- A corner light's window on a robot's base, flush with the cover outside. Two per robot, 6,000 a year. It fits the right end of the front cover and of the rear one, each seen from outside; the left ends take its mirror image.
- The cover is 3 mm thick and turns the corner at 78 mm radius. This round starts 4.7° from straight ahead; inward of it the cover runs on, tangent, at 1,593 mm radius. Measure from the corner's upright centre line, along an axis 27° round from straight ahead.
- Opening, cut along that axis: 164 to 188 mm above the floor. It ends 57 mm to the outer side; the slanted inner end lies 78 mm away at the bottom, 66 mm at the top. Its corners are rounded: 3.5 mm at the inner end's bottom, 8 mm at its top, 6 mm at the outer end. These sizes hold 30 mm out from the centre line; from there outward the edges close in by 0.6° a side.
- It also carries the lamp board. The lit face stands 50 mm out from the centre line, LEDs 176 mm up. Two 3.2 mm holes lie 160 mm up, 45 mm to the inner side and 27 mm to the outer.
- The light must look even. Wet cloths, shoes and luggage touch it.

The window has to follow a curved corner and hold a board, so it is moulded, in opal polycarbonate, which spreads the light and stands knocks from luggage.

The lens fills the opening with a 0.3 mm gap all round and lies flush outside. It is hollowed to 2.4 mm. Behind the cover a flange overlaps the opening by at least 3.5 mm, but at the slanted inner end by only 3 mm at the top and 1.8 mm at the bottom. That still gives a closed band for glue and stops the lens from being pushed out.

The board's holes lie 4 mm below the opening, where a boss in the lens would throw a shadow. So the flange reaches 7 mm further down and carries two 6 mm bosses there, cored to 2.5 mm for 2.9 mm tapping screws. Their tips end in one plane, so the board sits square, though the curved wall makes the bosses unequal in length. Bosses and opening share one axis, and the part leaves its mould along it without slides.

LEDs that all face outward wouldn't give an even light. The lamp board is 84 mm long and, at the LEDs' height, ends 21 mm short of the opening's inner end and 24 mm short of its outer one. There the lens curves back almost to the level of the lit face, so LEDs that face outward hardly reach it, and both ends would stay dim. At that height the lens's hollow ends 18 mm beyond the board on the inner side and 21 mm on the outer, less than 3 mm in front of the lit face. That is at most 9° off the board's plane, where an LED that faces outward gives no more than sin 9° = 16% of its full strength, but one that faces sideways gives cos 9° = 99%.

So the board's designer is asked for one more LED at each end, in the same row, that faces sideways, along the board. Several LEDs light the middle at once, so these two get a resistor of their own, which sets their brightness. The lens leaves their light a free way: its bosses stand below the opening and don't reach past the board's ends. Before the mould is made, a lit sample must show that the ends match the middle. The model below shows only the window, without the board.

The part in FreeCAD (millimetres):

```python
"""Right diffuser, as it stands at the robot's front: z = 0 is the floor, the front looks toward -y, and the corner's centre line stands at x = 123, y = -162."""

import math

import FreeCAD as App
import Part
from FreeCAD import Vector

X, Y, Z = Vector(1, 0, 0), Vector(0, 1, 0), Vector(0, 0, 1)
SIDES = (-1, 1)


def both_sides(*points):
    return [(s * a, b) for s in SIDES for a, b in points]


HALF_L = 245
BASE_HALF_W = 210
CORNER = (123, 162)  # centre of each upright corner
CORNER_R = 78
WALL = 3
EDGE_DRAFT = 0.6  # on narrow edges that run along the mould's pull
BASE_TOP = 223
LIGHT_Z = (164, 188)
LIGHT_SPAN = (-78, -66, 57)  # along a light strip from the corner's middle: its inner end below and above, its outer end
LIGHT_END_R = 6
DIFFUSER_TURN = 27  # a diffuser faces this far round its corner
LIGHT_SEAT = (-9, 50)  # its board, from the corner's centre: along it and outward
LIGHT_BOARD_HOLES = both_sides((36, -9))
LED_ROW = 7


def tan(degrees):
    return math.tan(math.radians(degrees))


def plan(half_w, inset=0, half_l=HALF_L, corner=CORNER, r=CORNER_R):
    """The outline from above: four crowned sides, tangent to four round corners."""
    a, b, r = half_w - inset, half_l - inset, r - inset
    cx, cy = corner
    side, end = 2 * math.atan((a - cx - r) / cy), 2 * math.atan((b - cy - r) / cx)
    px, py = cx + r * math.cos(side), cy + r * math.sin(side)
    qx, qy = cx + r * math.sin(end), cy + r * math.cos(end)
    mx, my = cx + r / math.sqrt(2), cy + r / math.sqrt(2)
    arcs = []
    for s in SIDES:
        arcs.append(Part.Arc(Vector(s * px, -py, 0), Vector(s * a, 0, 0), Vector(s * px, py, 0)))
        arcs.append(Part.Arc(Vector(-qx, s * qy, 0), Vector(0, s * b, 0), Vector(qx, s * qy, 0)))
    for i in SIDES:
        for j in SIDES:
            arcs.append(Part.Arc(Vector(i * px, j * py, 0), Vector(i * mx, j * my, 0), Vector(i * qx, j * qy, 0)))
    edges = Part.sortEdges([arc.toShape() for arc in arcs])[0]
    return Part.Face(Part.Wire(edges))


def outline_of(points, z, inset=0):
    """A counterclockwise polygon at height z; a third number rounds its corner."""
    tips = [Vector(p[0], p[1], z) for p in points]
    normals = [(tips[(k + 1) % len(tips)] - tip).cross(Z).normalize() for k, tip in enumerate(tips)]
    arcs = []
    for k, tip in enumerate(tips):
        r = points[k][2]
        before, after = normals[k - 1], normals[k]
        centre = tip - (before + after) * (r / (1 + before.dot(after)))
        middle = (before + after).normalize()
        arcs.append([centre + n * (r - inset) for n in (before, middle, after)])
    edges = []
    for k, arc in enumerate(arcs):
        edges.append(Part.Arc(*arc).toShape())
        edges.append(Part.LineSegment(arc[2], arcs[(k + 1) % len(arcs)][0]).toShape())
    return Part.Wire(edges)


def prism(points, z0, z1, taper=0):
    """A rounded polygon drawn from z0 to z1, narrowing by taper on its way."""
    start = outline_of(points, z0)
    if not taper:
        return Part.Face(start).extrude(Z * (z1 - z0))
    return Part.makeLoft([start, outline_of(points, z1, (z1 - z0) * tan(taper))], True, True)


def cone(at, way, d, length, draft):
    """A round post from at along way, widening by draft on each side."""
    return Part.makeCone(d / 2, d / 2 + length * tan(draft), length, at, way)


def bosses(tips, way, d, within, length=30, draft=0.5):
    """Bosses that run from their tips along way into the wall whose middle is the skin of within."""
    return [cone(tip, way, d, length, draft).common(within) for tip in tips]


def base_drum(z0, z1, inset=0):
    """The front half's outline. Its sides crest a little behind the seam, which gives them draft."""
    crest = 20
    face = plan(BASE_HALF_W, inset, half_l=HALF_L + crest, corner=(CORNER[0], CORNER[1] + crest))
    return face.translated(Vector(0, crest, z0)).extrude(Z * (z1 - z0))


def light_axes():
    """The right front corner: x along its light strip, y up, z outward."""
    return App.Placement(Vector(CORNER[0], -CORNER[1], 0), App.Rotation(Z, DIFFUSER_TURN) * App.Rotation(X, 90))


def light_window(grow=0, below=0, draft=EDGE_DRAFT):
    """The room of the right front light strip, slanted at its inner end."""
    z0, z1 = LIGHT_Z[0] - grow - below, LIGHT_Z[1] + grow
    low, high, end = LIGHT_SPAN
    strip = [(low - 1.6 * grow, z0, 3.5 + grow), (end + grow, z0, LIGHT_END_R + grow), (end + grow, z1, LIGHT_END_R + grow), (high - 0.6 * grow, z1, 8 + grow)]
    return prism(strip, 30, CORNER_R + 4, draft).transformed(light_axes().toMatrix())


def light_seat():
    """Where the front light board lies: the middle of its lit face, z toward the diffuser."""
    return light_axes() * App.Placement(Vector(LIGHT_SEAT[0], sum(LIGHT_Z) / 2 - LED_ROW, LIGHT_SEAT[1]), App.Rotation())


def diffuser_tips():
    return [light_seat().multVec(Vector(a, b, 0)) for a, b in LIGHT_BOARD_HOLES]


def base_band(outer, inner):
    return base_drum(100, BASE_TOP, outer).cut(base_drum(100, BASE_TOP, inner))


def make_right_diffuser():
    """An opal lens that fills its window, on a flange that is bonded behind the cover."""
    out = light_seat().Rotation.multVec(Z)
    lens = base_band(0, WALL + 1).common(light_window(-0.3))
    flange = base_band(WALL + 0.1, WALL + 2).common(light_window(3.5, 7, 0))
    diffuser = lens.fuse(flange).removeSplitter()
    diffuser = diffuser.cut(base_band(2.4, 10).common(light_window(-2.5)))
    diffuser = diffuser.multiFuse(bosses(diffuser_tips(), out, 6, base_drum(100, BASE_TOP, WALL + 1), draft=0.5)).removeSplitter()
    for hole in bosses(diffuser_tips(), out, 2.5, base_drum(100, BASE_TOP, WALL + 2), draft=-0.5):
        diffuser = diffuser.cut(hole)
    return diffuser.removeSplitter()


result = make_right_diffuser()
Part.show(result)
```
